A post is needed at each corner of a robot's upper bay, to hold up the deck and hold on the outer cover. Datum: the cover's inner face, and the floor of the channel-shaped beam that the post stands in.

The beam is 30 mm wide between its sides, with 3 mm inside radii. An M5 screw comes up through its floor, 20 mm in from the cover. The deck's underside is at 152 mm. It is 2 mm aluminium, held by a flush countersunk M4 screw, also 20 mm in. The cover takes two M5 screws from outside, at 19 and 129 mm. Nobody can get a spanner behind any of these once the bay is full.

Somebody may step on the corner: 800 N down at the deck's edge. It's dry inside. 160 a year.

Three faces need threads and none can have a loose nut. A strip bent to a C gives all three: a back against the cover, a foot on the beam and a foot under the deck. In 5 mm S235 an M5 thread gets one diameter of length, so every hole is tapped straight into the strip.

It is 20 mm wide, to stand between the beam's inside radii, and the feet reach 30 mm in. The deck bears on the upper foot from where the bend ends, 10 mm in. That is 7.5 mm from the middle of the back, so 800 N gives 6 N m. With direct load this makes about 107 MPa beside a tapped hole.

An M4 countersunk head is deeper than the 2 mm deck, so the upper hole has a small 5.2 mm countersink for the rest of the cone. The holes are drilled and tapped in a jig after bending, which keeps bend errors out of their positions. The post is zinc plated.

The part in build123d (millimetres):

```python
"""Corner post. Stands in the end of a tray beam."""

import math
from build123d import *

TRAY_Z = 207
DECK_TOP = 367
PLATE_T = 3
DECK_T = 2
TRAY_TOP = TRAY_Z + PLATE_T
DECK_Z = DECK_TOP - DECK_T
PILLAR_L = DECK_Z - TRAY_TOP
POST_T, POST_W, POST_FOOT, POST_HOLE = 5, 20, 30, 20
COVER_SCREW_ZS = (232, 342)
TOWER_D = 360
DOWN = (Align.CENTER, Align.CENTER, Align.MAX)


def shifted(points, by, closed=False):
    """The line through points, moved to its left."""
    spots = [Vector(*p[:2]) for p in points]
    lefts = [Vector(0, 0, 1).cross(b - a).normalized() for a, b in zip(spots, spots[1:] + spots[:closed])]
    pairs = zip(lefts[-1:] + lefts, lefts) if closed else zip(lefts[:1] + lefts, lefts + lefts[-1:])
    return [tuple(p + (m + n) * (by / (1 + m.dot(n))))[:2] for p, (m, n) in zip(spots, pairs)]


def turn_at(a, b, c):
    """By how many degrees the way a, b, c turns left at b."""
    heading = lambda p, q: math.degrees(math.atan2(q[1] - p[1], q[0] - p[0]))
    return (heading(b, c) - heading(a, b) + 180) % 360 - 180


def outline(points):
    """A sketch through (x, y) or (x, y, corner radius), facing +z."""
    area = sum(a[0] * b[1] - b[0] * a[1] for a, b in zip(points, points[1:] + points[:1]))
    with BuildSketch() as sketch:
        Polygon(*[tuple(p[:2]) for p in (points if area > 0 else points[::-1])], align=None)
        for x, y, radius in (p for p in points if len(p) > 2):
            fillet(sketch.vertices().sort_by_distance((x, y, 0))[0], radius)
    return sketch.sketch


def bent(points, thickness):
    """The section of a sheet that lies left of points; a third number is an inside radius other than the thickness."""
    right, left = [p[:2] for p in points], shifted(points, thickness)
    for k in range(1, len(points) - 1):
        inside = points[k][2] if len(points[k]) > 2 else thickness
        leftward = turn_at(*points[k - 1:k + 2]) > 0
        right[k], left[k] = (*right[k], inside + thickness * leftward), (*left[k], inside + thickness * (not leftward))
    return outline(right + left[::-1])


def through(spots, diameter, plane=Plane.XY):
    """Holes square to plane, through the whole piece."""
    with BuildSketch(plane) as holes:
        with Locations(*spots):
            Circle(diameter / 2)
    extrude(holes.sketch, amount=2 * TOWER_D, both=True, mode=Mode.SUBTRACT)


def blind(places, diameter, depth):
    with Locations(*places):
        Cylinder(diameter / 2, depth, align=DOWN, mode=Mode.SUBTRACT)


def countersunk(places, diameter, hole):
    with Locations(*places):
        Cone(hole / 2, diameter / 2, (diameter - hole) / 2, align=DOWN, mode=Mode.SUBTRACT)


def channel_post(height, zs, top):
    """A strip bent to a C, its back at x = 0; all its holes are tapped."""
    with BuildPart() as post:
        section = bent([(POST_FOOT, height), (0, height), (0, 0), (POST_FOOT, 0)], POST_T)
        extrude(Plane.XZ * section, amount=POST_W / 2, both=True)
        through([(0, z) for z in zs], 5, Plane.YZ)
        blind([Pos(POST_HOLE, 0, height)], top, POST_T)
        blind([Pos(POST_HOLE, 0, POST_T)], 5, POST_T)
    return post.part


COVER_POST_ZS, COVER_POST_SINK = [z - TRAY_TOP for z in COVER_SCREW_ZS], 5.2
CORNER_POST_H, CORNER_POST_ZS = PILLAR_L - PLATE_T, [z - PLATE_T for z in COVER_POST_ZS]
height = CORNER_POST_H
zs = CORNER_POST_ZS

with BuildPart() as post:
    add(channel_post(height, zs, 4))
    countersunk([Pos(POST_HOLE, 0, height)], COVER_POST_SINK, 4)

result = post.part
```
